In a stabilised camera mount, one bracket links the roll motor to the tilt motor. Datum: the point where the two axes cross, at right angles.
- Roll motor: its turning face is 46 mm behind the datum, square to the roll axis.
- Tilt motor: its fixed face is 34 mm to the side, square to the tilt axis, with the motor on the inner side.
- Both motors are 35 mm across, with four M2.5 threads on a 20 mm circle at 45° and cables through an 8 mm centre.
- Roll is ±40°. A fixed 3 mm pin, 21 mm from the roll axis on the side away from the tilt motor, must stop it just beyond.
- The bracket also holds a 3 mm pin, 21 mm above the tilt axis, as the tilt's stop.
- It carries 0.35 kg, at up to 5 g.

Two faces at right angles make this a bent angle. I cut it from 3 mm 5052-H32, which takes the single bend at a 4 mm inner radius without cracking.

The load is 0.35 × 9.81 × 5 = 17 N. On a 46 mm lever that is 0.8 N m, and a strip 22 x 3 mm has a modulus of 33 mm³, so about 24 MPa. The thickness is there for stiffness between the motors more than for strength.

Each leg ends in a 35 mm disc that matches its motor, with 2.9 mm screw holes and the 8 mm cable hole. On the roll disc two ears stand 54° either side of the fixed pin. With their 5 mm width and the pin's 3 mm, they touch at about 43°, 3° past the range. A lobe above the tilt disc holds the other pin, in a hole drilled in a jig after bending.

The model, in OpenSCAD:

```openscad
/* Yoke. The origin is the bend's outer corner, at mid-width: x points to the tilt motor's side, y up and z forward. The brief's datum lies at (-37, 0, 46). */

$fn = 96;

CLEAR = 2.9; // for M2.5
GIMBAL_MOTOR_D = 35;
GIMBAL_HALF = 8;
GIMBAL_PCD = 20;
GIMBAL_WAY = 8;
GIMBAL_T = 3;
GIMBAL_BEND_R = 4;
GIMBAL_BAR_W = 22;
ROLL_BACK = 52;
ROLL_FRONT = ROLL_BACK - 2 * GIMBAL_HALF;
TILT_IN = 27;
TILT_OUT = TILT_IN + 2 * GIMBAL_HALF;
// these axes pass through the centre of mass of what they carry
ROLL_X = 9;
TILT_Y = -10;
YOKE_RISE = ROLL_FRONT - TILT_Y;
ROLL_RANGE = 40;
// ears stand so many degrees past each end of a range, and meet the pin after 3
STOP_R = 21;
STOP_PIN_D = 3;
STOP_EAR_W = 5;
STOP_PAST = 14;

function polar(r, angle) = [r * cos(angle), r * sin(angle)];

function ring_of(diameter, count = 4, start = 45) =
    [for (k = [0 : count - 1]) polar(diameter / 2, start + 360 * k / count)];

module patch(x0, x1, y0, y1) {
    translate([x0, y0]) square([x1 - x0, y1 - y0]);
}

module holes(places, d) {
    for (place = places) translate(place) circle(d = d);
}

module slot(length, width) {
    hull()
        for (side = [-1, 1])
            translate([side * length / 2, 0]) circle(d = width);
}

// The corner of a bracket whose outer faces are x = 0 and z = 0.
module bend(thickness, radius, width) {
    outer = radius + thickness;
    rotate([90, 0, 0])
        linear_extrude(height = width, center = true)
            intersection() {
                translate([-outer, outer])
                    difference() {
                        circle(outer);
                        circle(radius);
                    }
                patch(-outer, 0, 0, outer);
            }
}

// A bent angle: the foot is a sketch of x and y on z = 0, the wall a sketch of y and z behind x = 0.
module bracket(thickness, radius, width) {
    bend(thickness, radius, width);
    linear_extrude(height = thickness) children(0);
    translate([-thickness, 0, 0])
        rotate([90, 0, 90])
            linear_extrude(height = thickness) children(1);
}

module motor_holes() {
    holes(ring_of(GIMBAL_PCD), CLEAR);
    holes([[0, 0]], GIMBAL_WAY);
}

module stop_ears(angles) {
    for (angle = angles)
        rotate(angle)
            translate([STOP_R - 4, 0])
                slot(10, STOP_EAR_W);
}

// The foot has a motor's seat at its end, and may have ears.
module foot(reach, ears = []) {
    corner = GIMBAL_T + GIMBAL_BEND_R;
    half = GIMBAL_BAR_W / 2;
    difference() {
        union() {
            patch(-reach, -corner, -half, half);
            translate([-reach, 0]) {
                stop_ears(ears);
                circle(d = GIMBAL_MOTOR_D);
            }
        }
        translate([-reach, 0]) motor_holes();
    }
}

// The wall has a motor's seat at its end, and a lobe for a stop pin.
module wall(rise, pin_side) {
    corner = GIMBAL_T + GIMBAL_BEND_R;
    half = GIMBAL_BAR_W / 2;
    difference() {
        union() {
            patch(-half, half, corner, rise);
            translate([pin_side * (STOP_R - 2), rise]) slot(4, 9);
            translate([0, rise]) circle(d = GIMBAL_MOTOR_D);
        }
        translate([0, rise]) {
            motor_holes();
            holes([[pin_side * STOP_R, 0]], STOP_PIN_D);
        }
    }
}

bracket(GIMBAL_T, GIMBAL_BEND_R, GIMBAL_BAR_W) {
    foot(TILT_OUT + GIMBAL_T - ROLL_X,
         [180 - ROLL_RANGE - STOP_PAST, 180 + ROLL_RANGE + STOP_PAST]);
    wall(YOKE_RISE, 1);
}
```
